This foot carries the first joint of a robot arm; heights are from the table, and it may cover a 240 mm circle, held by four M8 cap screws at 90° on a 182 mm circle and located by two 6 mm dowels opposite each other on a 192 mm circle, 30° round from two of the screws. The joint's drive enters from above, its 114 mm flange resting at 131 mm and its 94 mm pilot passing down, with eight M5 screws on a 104 mm circle that reach 10 mm into the foot and a 3 mm dowel on the same circle; the turning column above meets the foot at 164 mm, 157 mm across, its foam seal runs on a 148 mm cylinder just above that seam, and its own eight M5 screws, on a 125 mm circle, are driven from below. An M20 x 1.5 connector enters at 62 mm, 30° round from one hold-down screw, its leads are tied and earthed inside, a 166 mm plate closes the underside, and 400 feet a year see 194 N m of tilt, 261 N m of torque and splashes.

The foot is a hollow column with a seat ring inside, so I sand cast it in A356 on one core and machine the seats. Its outside flares from a 161 mm column to 210 mm, and pockets in the flare take the M8 screws.

Tilt pulls the furthest screw with about 194,000 × 196 / 60,660 = 630 N, which is little for M8. The column wall is 6.4 mm at its thinnest plain section and sees 194,000 / 112,000 = 1.7 MPa, so casting sets the wall, not strength.

The seat ring is 16 mm thick, so that 11.5 mm threads end blind. Eight 10 mm holes through it pass the heads and driver for the column's screws. Above the seam the wall steps in to a 3 mm lip, on which the seal runs. Four lugs inside take the earth screw, the ties and a plug pair, and their undersides are faced. The underside is recessed 6 mm, so the closing plate stays clear of the table.

CAD program (FreeCAD, mm):

```python
"""Base."""

import math
import FreeCAD as App
import Part
from FreeCAD import Vector


POSE = (-16, -24, 39, 94.7, -72, 67.5, 0)         # the arm's joint angles as drawn, in degrees; the first turns the column above, and with it the access holes for its screws
PITCH = {2: 0.4, 2.5: 0.45, 3: 0.5, 4: 0.7, 5: 0.8, 6: 1, 20: 1.5}
CLEARANCE = {2: 2.4, 2.5: 2.9, 3: 3.4, 4: 4.5, 5: 5.5, 6: 6.6}
LEAD_IN = 0.5
CASE_ANGLES = (90, 270)
RING_ANGLES = tuple(22.5 + 45 * k for k in range(8))
LARGE = dict(bolt_r=52, screw=5, screw_l=40, pilot_r=47, head_z=30, brim=dict(seat=(62.5, -6)))
BASE_TOP = 164            # the J1 seam
FOOT_R, FOOT_RIM, COLUMN_R, COLUMN_TOP_R = 105, 12, 80.5, 78.5
FLARE = ((102, 21), (95, 29.5), (87, 38), (82, 46.5), (COLUMN_R, 55))
FOOT_BOLT_R, FOOT_BOLT_D, FOOT_SPOT_D, FOOT_SPOT_Z = 91, 9, 14, 17      # for four M8 cap screws
FOOT_POCKET_R, FOOT_POCKET_W, FOOT_POCKET_Z = 82, 16, 19
FOOT_ANGLES = (0, 90, 180, 270)
FOOT_DOWEL_R, FOOT_DOWEL_D = 96, 6
J1_SEAT, BASE_SEAT_T = BASE_TOP - 33, 16
BASE_BORE_R, BASE_MOUTH_R = 73, 71
PLATE_R = 83
PLATE_RECESS = 6
PLATE_SCREW_R = 78
PLATE_ANGLES = (45, 135, 225, 315)
INLET_Z, INLET_FACE, INLET_SPOT_D, INLET_ANGLE = 62, 78.5, 30, 120   # M20 x 1.5 for an M23 receptacle, between two hold-down bolts
LUG_R, LUG_Z, LUG_T, LUG_W, LUG_TIP_R = 62, 22, 10, 24, 55           # four lugs behind the base plate
EARTH_ANGLE, PLUG_ANGLE, BASE_TIE_ANGLES = 74, 209, (164, 254)       # their places, between the ways of the turret's screws
ACCESS_D = 10                                                        # through the J1 seat, for the turret's screws
WALL = 2.5                # moulded covers
TURN_GAP = 1.4            # between links that turn on each other
FOAM_GAP = 2
LEDGE = WALL + FOAM_GAP                    # how far under the skin a strip is seated
LIP_L = 7

ORIGIN, UP, DOWN = Vector(0, 0, 0), Vector(0, 0, 1), Vector(0, 0, -1)


def polar(r, degrees, z=0):
    a = math.radians(degrees)
    return Vector(r * math.cos(a), r * math.sin(a), z)


def chain(points):
    """Edges through the points (x, z); a third number rounds that corner."""
    corners = [Vector(p[0], 0, p[1]) for p in points]
    edges, start = [], corners[0]
    for i in range(1, len(points) - 1):
        corner = corners[i]
        if len(points[i]) > 2:
            r = points[i][2]
            back = (corners[i - 1] - corner).normalize()
            ahead = (corners[i + 1] - corner).normalize()
            half = back.getAngle(ahead) / 2
            first = corner + back * (r / math.tan(half))
            last = corner + ahead * (r / math.tan(half))
            middle = corner + (back + ahead).normalize() * (r / math.sin(half) - r)
            edges.append(Part.LineSegment(start, first).toShape())
            edges.append(Part.Arc(first, middle, last).toShape())
            start = last
        else:
            edges.append(Part.LineSegment(start, corner).toShape())
            start = corner
    edges.append(Part.LineSegment(start, corners[-1]).toShape())
    return edges


def outline(points):
    """A face through the points, of which the first is a sharp corner."""
    return Part.Face(Part.Wire(chain([*points, points[0]])))


def hole(at, along, d, depth, kind="plain", through=False, bore=None):
    """The room that a plain, tapped or reamed hole takes; bore is a counterbore (diameter, depth)."""
    r, above = d / 2, -1
    points = [(0, above), (r, above)]
    if bore:
        points = [(0, above), (bore[0] / 2, above), (bore[0] / 2, bore[1]), (r, bore[1])]
    points.append((r, depth + 0.5 * through))
    if not through:
        core = r - PITCH[d] / 2 if kind == "tapped" else r - 0.04 * (kind == "reamed")
        floor = depth + run_out(d, kind)
        points += [(core, depth), (core, floor)] if core < r else []
        points.append((0, floor + core * math.tan(math.radians(20))))
    else:
        points.append((0, points[-1][1]))
    body = outline(points).revolve(ORIGIN, UP, 360)
    body.Placement = App.Placement(at, App.Rotation(UP, along))
    return body


def run_out(d, kind):
    """How far the drill goes past a blind thread or reamed length."""
    return {"tapped": 2.5 * PITCH.get(d, 0), "reamed": 1, "plain": 0}[kind]


def base_holes():
    m, top = LARGE, FOOT_POCKET_Z + FOOT_POCKET_W / 2
    seat = seat_holes(m, J1_SEAT, 90)
    feet = [hole(polar(FOOT_BOLT_R, a, top), DOWN, FOOT_BOLT_D, top, through=True, bore=(FOOT_SPOT_D, top - FOOT_SPOT_Z)) for a in FOOT_ANGLES]
    under = [*(hole(polar(PLATE_SCREW_R, a, PLATE_RECESS), UP, 3, 8, "tapped") for a in PLATE_ANGLES),
             *(hole(polar(FOOT_DOWEL_R, a, 0), UP, FOOT_DOWEL_D, 9, "reamed") for a in (30, 210))]
    lugs = [hole(polar(LUG_R, a, LUG_Z), UP, 4 if a == EARTH_ANGLE else 3, LUG_T, "tapped", through=True) for a in (EARTH_ANGLE, *BASE_TIE_ANGLES)]
    access = [hole(polar(m["brim"]["seat"][0], a + POSE[0], J1_SEAT), DOWN, ACCESS_D, BASE_SEAT_T, through=True) for a in RING_ANGLES]
    inlet = [hole(polar(INLET_FACE, INLET_ANGLE, INLET_Z), polar(-1, INLET_ANGLE), 20, 8, "tapped", through=True)]
    return seat + feet + under + lugs + access + inlet


def base_lip():
    """The lip on which the turret's neck seal runs."""
    r, top = COLUMN_TOP_R - LEDGE, BASE_TOP + LIP_L
    return [(r, BASE_TOP - TURN_GAP / 2), (r, top - LEAD_IN), (r - LEAD_IN, top)]


def base_inside():
    """The inside of the column, from its top rim down to the underside."""
    top, under, pilot_r = BASE_TOP + LIP_L, J1_SEAT - BASE_SEAT_T, LARGE["pilot_r"]
    return [(BASE_MOUTH_R, top), (BASE_MOUTH_R, J1_SEAT), (pilot_r + 1, J1_SEAT), (pilot_r, J1_SEAT - 1), (pilot_r, under),
            (BASE_BORE_R, under, 5), (BASE_BORE_R, LUG_Z), (BASE_BORE_R + 1, LUG_Z), (BASE_BORE_R + 1, PLATE_RECESS), (PLATE_R + 0.5, PLATE_RECESS), (PLATE_R + 0.5, 0)]


def base_body(inside, top=BASE_TOP - TURN_GAP / 2, bottom=0):
    rim = (FOOT_R, FOOT_RIM)
    flare = Part.BSplineCurve()
    flare.interpolate(Points=[Vector(r, 0, z) for r, z in (rim, *FLARE)],
                      InitialTangent=Vector(-0.025, 0, 1), FinalTangent=Vector(-0.02, 0, 1))
    sides = chain([FLARE[-1], (COLUMN_TOP_R, top), *inside, (FOOT_R, bottom), rim])
    return Part.Face(Part.Wire([flare.toShape(), *sides])).revolve(ORIGIN, UP, 360)


def foot_pockets():
    """The four cast pockets over the hold-down bolts."""
    half, top = FOOT_POCKET_W / 2, FLARE[-1][1] + 2
    trough = [(half + 1, top), (-half - 1, top), (-half, FOOT_POCKET_Z, half - 0.5), (half, FOOT_POCKET_Z, half - 0.5)]
    back = outline(trough)
    back.rotate(ORIGIN, UP, 90)
    back.rotate(ORIGIN, Vector(0, 1, 0), -1.5)
    back.translate(Vector(FOOT_POCKET_R + 0.5, 0, 0))
    pocket = back.extrude(Vector(FOOT_R - FOOT_POCKET_R, 0, 0))
    return [pocket.rotated(ORIGIN, UP, a) for a in FOOT_ANGLES]


def base_lugs():
    """For the earth screw, a plug pair and its two tie mounts; their undersides are faced and left bare."""
    root, top = BASE_BORE_R + 3, LUG_Z + LUG_T
    side = outline([(LUG_TIP_R, LUG_Z), (root, LUG_Z), (root, top + 6), (root - 6, top, 5), (LUG_TIP_R, top, 3)])
    side.translate(Vector(0, -LUG_W / 2, 0))
    lug = side.extrude(Vector(0, LUG_W, 0))
    return [lug.rotated(ORIGIN, UP, a) for a in (EARTH_ANGLE, PLUG_ANGLE, *BASE_TIE_ANGLES)]


def seat_holes(m, z, turn):
    """The threads and the dowel hole that take a module, and dimples under its own two screws."""
    reach = m["screw_l"] - m["head_z"] + 1.5
    return [*(hole(polar(m["bolt_r"], a + turn, z), DOWN, m["screw"], reach, "tapped") for a in RING_ANGLES),
            hole(polar(m["bolt_r"], turn, z), DOWN, 3, 7, "reamed"),
            *(hole(polar(m["bolt_r"], a + turn, z), DOWN, CLEARANCE[m["screw"]], 1.5) for a in CASE_ANGLES)]


base = base_body(base_lip() + base_inside()).rotated(ORIGIN, UP, 15)
base = base.fuse(base_lugs()).removeSplitter()
base = base.cut(foot_pockets())
base = base.cut(Part.makeCylinder(INLET_SPOT_D / 2, 10, polar(INLET_FACE, INLET_ANGLE, INLET_Z), polar(1, INLET_ANGLE)))
base = base.cut(base_holes())

result = base.removeSplitter()
Part.show(result)
```
